- Job: the fixed half of the hinge between an instrument box and its lid.
- Datum: box centreline and outer face of the back wall, which is 1.5 mm steel, 152.4 mm wide and flat to 73.2 mm either side of the centreline.
- Pin: 2.2 mm diameter, axis 2.4 mm off the wall.
- The lid's half has six knuckles, 4.0 mm outside and 12.5 mm long, centred at -58.5, -32.5, -6.5, 19.5, 45.5 and 71.5 mm. They turn with the lid through 162°.
- The closed lid's skirt has its inner face 4.4 mm off the wall.
- Screws and washers on the wall start 15.5 mm below the pin's axis.
- Load: a 0.5 kg lid, and 50 N of upward gasket force when shut.
- Indoors; the wall is painted, and the turning hinge must not scrape it.
- 1,000 a year.

The lid's knuckles fill the pin line at every second place, so this leaf gets six of its own, 12.5 mm long on a 26 mm pitch, with 0.5 mm between neighbours. It is laser cut from 0.8 mm S355 and curled to a 2.4 mm bore, which gives the 2.2 mm pin 0.2 mm of play. The gasket's 50 N is about 8 N a knuckle.

A plain curl would put the pin's axis 2.0 mm off the wall, and the lid's 4.0 mm knuckles would scrape the coat as they turn. An 8° swage lifts the curls by 0.4 mm and puts the axis at 2.4 mm. Between the curls the plate stops 3.5 mm below the axis, 1.5 mm clear of the turning knuckles. The flat band below is 8 mm deep, enough for a row of spot welds, and ends 11.5 mm below the axis, above the screw heads. The leaf is 155.5 mm long and stands 1.55 mm past the box at each end, so the welds stay on the wall's flat 146.4 mm.

The part in CadQuery (millimetres):

```python
"""Box leaf.

The origin is on the pin's axis at the box centreline. X runs along the pin, to the right as one faces the wall
from outside; -Y points down, and the wall's outer face is at Z = -2.4.
"""

from math import cos, radians, sin, tan
import cadquery as cq

KNUCKLES, KNUCKLE, KNUCKLE_GAP, CURL = 12, 13, 0.5, 290
LEAF_T = 0.8
CURL_R = 1.2
NOTCH = 3.5
BOX_LEAF_W = 11.5
SWAGE, SWAGE_ANGLE = 0.4, 8  # the box leaf holds the knuckles off the wall
HINGE_L = KNUCKLES * KNUCKLE


def polar(r, angle):
    return r * cos(radians(angle)), r * sin(radians(angle))


def knuckles(first):
    """From and to of every second knuckle."""
    return [(k * KNUCKLE + KNUCKLE_GAP / 2 - HINGE_L / 2, (k + 1) * KNUCKLE - KNUCKLE_GAP / 2 - HINGE_L / 2) for k in range(first, KNUCKLES, 2)]


def swage_run(swage, angle):
    """From the pin's axis to the bend that tips a leaf's knuckles off the wall by the swage."""
    middle = CURL_R + LEAF_T / 2
    return (swage + middle - middle / cos(radians(angle))) / tan(radians(angle))


width = BOX_LEAF_W
first = 0
swage = SWAGE
angle = SWAGE_ANGLE

middle = CURL_R + LEAF_T / 2
outer = CURL_R + LEAF_T
tangent = angle - 90  # where the leaf runs into the curl
bend_y = -swage_run(swage, angle) - middle * tan(radians(angle / 2))


def bend(r, angle):
    """A point on the bend, whose centre lies a swage nearer the wall than the pin's axis."""
    y, z = polar(r, angle)
    return bend_y + y, z - swage


result = (
    cq.Workplane("XY")
    .box(HINGE_L - KNUCKLE_GAP, width - NOTCH, LEAF_T, centered=(True, False, False))
    .translate((0, -width, -outer - swage))
)
for start, end in knuckles(first):
    knuckle = (
        cq.Workplane("YZ", origin=(start, 0, 0))
        .moveTo(-NOTCH, -outer - swage)
        .lineTo(*bend(outer, -90))
        .threePointArc(bend(outer, angle / 2 - 90), bend(outer, tangent))
        .lineTo(*polar(outer, tangent))
        .threePointArc(polar(outer, tangent + CURL / 2), polar(outer, tangent + CURL))
        .lineTo(*polar(CURL_R, tangent + CURL))
        .threePointArc(polar(CURL_R, tangent + CURL / 2), polar(CURL_R, tangent))
        .lineTo(*bend(CURL_R, tangent))
        .threePointArc(bend(CURL_R, angle / 2 - 90), bend(CURL_R, -90))
        .lineTo(-NOTCH, -CURL_R - swage)
        .close()
        .extrude(end - start)
    )
    result = result.union(knuckle)
```
